- Floor of a bench-top wax station, carrying everything else. 2,000 a year.
- Positions in mm from the rear centre of its underside: x, y forward, z up.
- Feet (M5): ±262, 142/472. Bumpers: ±264, 20.
- M4 posts and brackets: frame ±252, 55/122; tray wells ±70/±253, 191.5/414.5; forceps well 0, 305.5/402.5; hot plate ±238, 446/522; housing ±267, 100/520, ±266, 568, ±60, 578; drawer guides ±69.5/±238.5, 466/544; cooler ±43, 521/565.
- 60 mm fan at 0, 543, screws 50 apart, drawing from below; scoop screws ±57, 523/563.
- Heaters changed from below: 140 x 180 at ±161.5, 303; 84 x 58 at 0, 354. One cover closes all three hatches, M4 screws ±66/±250, 240/366.
- Two 144 mm drawers slide over the front edge and stop at y 588.
- Rear: mains inlet 235, z 45.5; pedal -207.5, z 27; service -234.5, z 22, its cover's M3 screws z 12/32; panel screws ±75/±200, z 8.
- Supply 130, 90, M3 screws 64 apart in x; controller 200 x 110 at -130, 85, on six standoffs: -225/-35, 35/135, and -138, 135, and -124, 55; three earth bonds.
- Housing: 553 wide inside. Load: 30 kg; 100 N on the four front housing posts.

All the posts need one common level, so the chassis is a single 1.9 mm sheet of galvanised steel, laser-cut and bent three times. The zinc needs no paint, so the earth studs sit on bare metal.

- **Outline:** 550 x 588 mm, which leaves 1.5 mm each side inside the housing. The sides turn up 20 mm. A 70 mm rear wall takes the sockets and the panel's screws.
- **Front:** it has no flange, so the drawers slide straight out. Their fronts stop against the edge.
- **Forearms:** 100 N acts up to 106 mm ahead of the front feet, or 10,600 N mm. The flat floor alone, less two foot holes, has 539 x 1.9² / 6 = 324 mm³, so it sees 33 MPa lengthwise at the feet. The hatches are worse: at y 366 the moment is still 10,600 x 224 / 330 = 7,200 N mm, but hatches and nut holes leave only 120 mm of floor, or 72 mm³, which sees 99 MPa. That is below the 140 MPa or so at which this steel yields, and the turned-up sides, left out here, help. Bending across, between the feet, is to be tested.
- **Hatches:** 156 x 196 and 96 x 70 mm let the heaters through with 8 and 6 mm to spare on each side.
- **Air:** a 56 mm hole lies under the fan.
- **Clinch nuts** take the panel, scoop and hatch cover, because a spanner can't reach behind them later. The panel's four sit at z 12, not at the brief's z 8: there their holes would end 1.5 mm from the bend, which would pull them oval, and they need about 4 mm, twice the sheet. At z 12 they have 5.5 mm. The rear panel's designer is asked to raise its four lower screw holes by the same 4 mm.

The model, in CadQuery:

```python
"""Chassis. z = 0 is the bench, 20 below the underside that the brief measures from."""

import cadquery as cq

SIDES = (-1, 1)
BOTTOM = 20
FEET = [(s * 262, y) for y in (142, 472) for s in SIDES]
BUMPERS = [(s * 264, 20) for s in SIDES]
FRAME_T = 1.9
FLOOR = BOTTOM + FRAME_T
CHASSIS_X, CHASSIS_Y = 275, 588
SUPPORT_BOLTS = [(252, 55), (252, 122)]
DECK_BOSSES = [(s * 267, y) for y in (100, 520) for s in SIDES]
FRONT_BOSSES = [(s * x, y) for x, y in ((266, 568), (60, 578)) for s in SIDES]
STANDOFF_D = 4.2
CLINCH = {3: (4.2, 6.3, 1.5), 4: (5.4, 7.9, 2)}  # self-clinching nuts by thread: shank, body, height
M3_CLEAR, M4_CLEAR, M5_CLEAR = 3.4, 4.5, 5.5
WELL_HATCH = (156, 196)
CUP_HATCH = (96, 70)
FLOOR_COVER_BOLTS = [(s * x, y) for x in (66, 250) for y in (240, 366) for s in SIDES]
LOW_BOLTS = [(s * x, 32) for x in (75, 200) for s in SIDES]  # high enough that the bend doesn't pull their nuts' holes oval
INLET_AT = (235, 65.5)
INLET_CUT = (27.5, 30)
PEDAL_AT = (-207.5, 47)
PEDAL_CUT = (19, 10.5)
PEDAL_PITCH = 25
SERVICE_AT = (-234.5, 42)
SERVICE_CUT = (9, 9)
SERVICE_BOLTS = [(SERVICE_AT[0], SERVICE_AT[1] + s * 10) for s in SIDES]
PAN = dict(size=(142.5, 158.5, 24), corner=8, floor=4, t=0.76, flange=None)
BAY_X = 161.5
BAY_Y = 303
BAY_BOLTS = [(i * 91.5, k * 111.5) for i in SIDES for k in SIDES]
WELL_SCREWS = [(s * BAY_X + x, BAY_Y + y) for s in SIDES for x, y in BAY_BOLTS]
HOLDER_Y = 354
CUP_BOLT_Y = 48.5
PLATE_BOLTS = [(s * 238, y) for y in (446, 522) for s in SIDES]
COLD_Y = 543
SINK_BOLTS = [(i * 43, k * 22) for i in SIDES for k in SIDES]
FAN, FAN_BOLTS = (60, 25), [(i * 25, k * 25) for i in SIDES for k in SIDES]
SCOOP_BOLTS = [(i * 57, k * 20) for i in SIDES for k in SIDES]
DRAWER_X = 154
DRAWER_Y = 505
PAN_X = PAN["size"][0] / 2 + PAN["t"]
GUIDE_X = PAN_X + 0.5
GUIDE_BOLTS = [(12, -39), (12, 39)]
SUPPLY_AT = (130, 90)
SUPPLY_BOLTS = [(-32, 0), (32, 0)]
BOARD_AT = (-130, 85)
BOARD_BOLTS = [(i * 95, k * 50) for i in SIDES for k in SIDES] + [(-8, 50), (6, -30)]
EARTH_STUDS = [(x, 26) for x in (212, 190, 168)]  # the first takes the inlet's earth alone
BEND_R = 2 * FRAME_T  # outside; the inside radius of the bends is FRAME_T


def spread(centre, points):
    return [(centre[0] + x, centre[1] + y) for x, y in points]


CUP_SCREWS = [(0, HOLDER_Y + s * CUP_BOLT_Y) for s in SIDES]
SINK_SCREWS = spread((0, COLD_Y), SINK_BOLTS)
GUIDE_SCREWS = [(s * DRAWER_X + k * (GUIDE_X + x), DRAWER_Y + k * y) for s in SIDES for k in SIDES for x, y in GUIDE_BOLTS]
UNDER_SCREWS = [(s * x, y) for s in SIDES for x, y in SUPPORT_BOLTS] + GUIDE_SCREWS + SINK_SCREWS + WELL_SCREWS + CUP_SCREWS + PLATE_BOLTS + DECK_BOSSES + FRONT_BOSSES

# floor with its two side flanges
channel = (
    cq.Workplane("XZ", origin=(0, 5, 0))
    .moveTo(-CHASSIS_X, 40)
    .lineTo(-CHASSIS_X, BOTTOM + BEND_R)
    .tangentArcPoint((BEND_R, -BEND_R))
    .lineTo(CHASSIS_X - BEND_R, BOTTOM)
    .tangentArcPoint((BEND_R, BEND_R))
    .lineTo(CHASSIS_X, 40)
    .lineTo(CHASSIS_X - FRAME_T, 40)
    .lineTo(CHASSIS_X - FRAME_T, FLOOR + FRAME_T)
    .tangentArcPoint((-FRAME_T, -FRAME_T))
    .lineTo(-CHASSIS_X + BEND_R, FLOOR)
    .tangentArcPoint((-FRAME_T, FRAME_T))
    .lineTo(-CHASSIS_X + FRAME_T, 40)
    .close()
    .extrude(5 - CHASSIS_Y)
)

# floor with the rear wall
front = (
    cq.Workplane("YZ")
    .moveTo(0, 90)
    .lineTo(0, BOTTOM + BEND_R)
    .tangentArcPoint((BEND_R, -BEND_R))
    .lineTo(CHASSIS_Y, BOTTOM)
    .lineTo(CHASSIS_Y, FLOOR)
    .lineTo(BEND_R, FLOOR)
    .tangentArcPoint((-FRAME_T, FRAME_T))
    .lineTo(FRAME_T, 90)
    .close()
    .extrude(258, both=True)
)

part = channel.union(front)

# holes in the floor
for points, d in (
    (UNDER_SCREWS, M4_CLEAR),
    (FEET + BUMPERS + spread((0, COLD_Y), FAN_BOLTS), M5_CLEAR),
    (spread(SUPPLY_AT, SUPPLY_BOLTS), M3_CLEAR),
    (EARTH_STUDS, 4),
    (spread(BOARD_AT, BOARD_BOLTS), STANDOFF_D),
    ([(0, COLD_Y)], FAN[0] - 4),
    (spread((0, COLD_Y), SCOOP_BOLTS) + FLOOR_COVER_BOLTS, CLINCH[4][0]),
):
    part = part.cut(cq.Workplane("XY", origin=(0, 0, BOTTOM)).pushPoints(points).circle(d / 2).extrude(FRAME_T))

# holes in the rear wall
for points, d in (
    ([(PEDAL_AT[0] + s * PEDAL_PITCH / 2, PEDAL_AT[1]) for s in SIDES], 3.1),
    (LOW_BOLTS, CLINCH[4][0]),
    (SERVICE_BOLTS, CLINCH[3][0]),
):
    part = part.cut(cq.Workplane("XZ").pushPoints(points).circle(d / 2).extrude(-FRAME_T))

for (x, z), (width, height) in ((INLET_AT, INLET_CUT), (PEDAL_AT, PEDAL_CUT), (SERVICE_AT, SERVICE_CUT)):
    part = part.cut(
        cq.Workplane("XY", origin=(x, 0, z))
        .box(width, FRAME_T, height, centered=(True, False, True))
        .edges("|Y")
        .fillet(1)
    )

for x, y, size in ((-BAY_X, BAY_Y, WELL_HATCH), (BAY_X, BAY_Y, WELL_HATCH), (0, HOLDER_Y, CUP_HATCH)):
    part = part.cut(
        cq.Workplane("XY", origin=(x, y, BOTTOM))
        .box(*size, FRAME_T, centered=(True, True, False))
        .edges("|Z")
        .fillet(10)
    )

result = part
```
